Two upright air cylinders stand beside the moving arm of a picker, one driving it and one cushioning it. Each needs a holder on the carriage. Datum: the cylinder's axis, at the cylinder's lower end face.

- Cylinder: end cap 29 mm across; nose M22 × 1.5, 20 mm long, pointing down, with a nut 29 mm across flats and 6 mm high. The fitter must be able to turn the cylinder until its ports stand right.
- Carriage: flat upright face 18 mm from the axis, with two M5 screws 29 mm apart, 6.5 mm below the datum, reaching 13 mm past the face.
- Neighbours: the moving beam 24 mm from the axis on one side, other brackets 21 mm on the other.
- Worst load: 1.2 kN downward along the axis, when the cushion bottoms.
- 800 pieces a year.

The holder is a small block with one bore and two threads, milled from 6061.

The nose passes through a plain 22.2 mm bore instead of a thread, so the cylinder can be turned to any angle before its nut locks it. The block is 13 mm thick, which leaves 7 mm of nose for the 6 mm nut.

It is 40 mm wide and clears both neighbours. The two M5 threads enter from the carriage side, 14.5 mm deep. They run beside the bore with over 1 mm of metal between, and 3 mm outside them. Behind the bore the block ends 18 mm from the axis, with 10 mm corners.

The 1.2 kN acts 18 mm from the carriage, 21.6 N m. If the block pivots on its lower edge, 6.5 mm below the screws, each screw takes 1.7 kN, well within an M5's preload.

The model, in CadQuery:

```python
"""Cylinder holder. About the cylinder's axis, its top at z = 0."""

import math
import cadquery as cq

SIDES = (-1, 1)
PITCH = {2: 0.4, 3: 0.5, 4: 0.7, 5: 0.8, 6: 1, 8: 1.25, 10: 1.5, 12: 1.75, 20: 2.5}
NOSE_BORE = 22.2
LEAD = 0.5  # lead-in chamfers
SEAT_Y = -288
LINE_Y = -270
HOLDER_T = 13
HOLDER_W = 40
HOLDER_SCREW = 14.5


def point_of(d):
    return d / 2 / math.tan(math.radians(59))


def tapped(place, d, depth):
    """A blind thread, drilled three pitches deeper."""
    pitch = PITCH[d]
    core, deep = round(d - pitch, 1), depth + 3 * pitch
    return (
        cq.Workplane("XY", origin=place)
        .polyline([
            (0, 0),
            (d / 2, 0),
            (d / 2, depth),
            (core / 2, depth),
            (core / 2, deep),
            (0, deep + point_of(core)),
        ])
        .close()
        .revolve(360, (0, 0, 0), (0, 1, 0))
    )


half = LINE_Y - SEAT_Y
part = (
    cq.Workplane("XY")
    .rect(HOLDER_W, 2 * half)
    .extrude(-HOLDER_T)
    .edges("|Z and >Y")
    .fillet(10)
    .faces(">Z")
    .workplane(origin=(0, 0, 0))
    .cskHole(NOSE_BORE, NOSE_BORE + 2 * LEAD, 90)
)
for s in SIDES:
    part = part.cut(tapped((s * HOLDER_SCREW, -half, -HOLDER_T / 2), 5, 14.5))

result = part
```
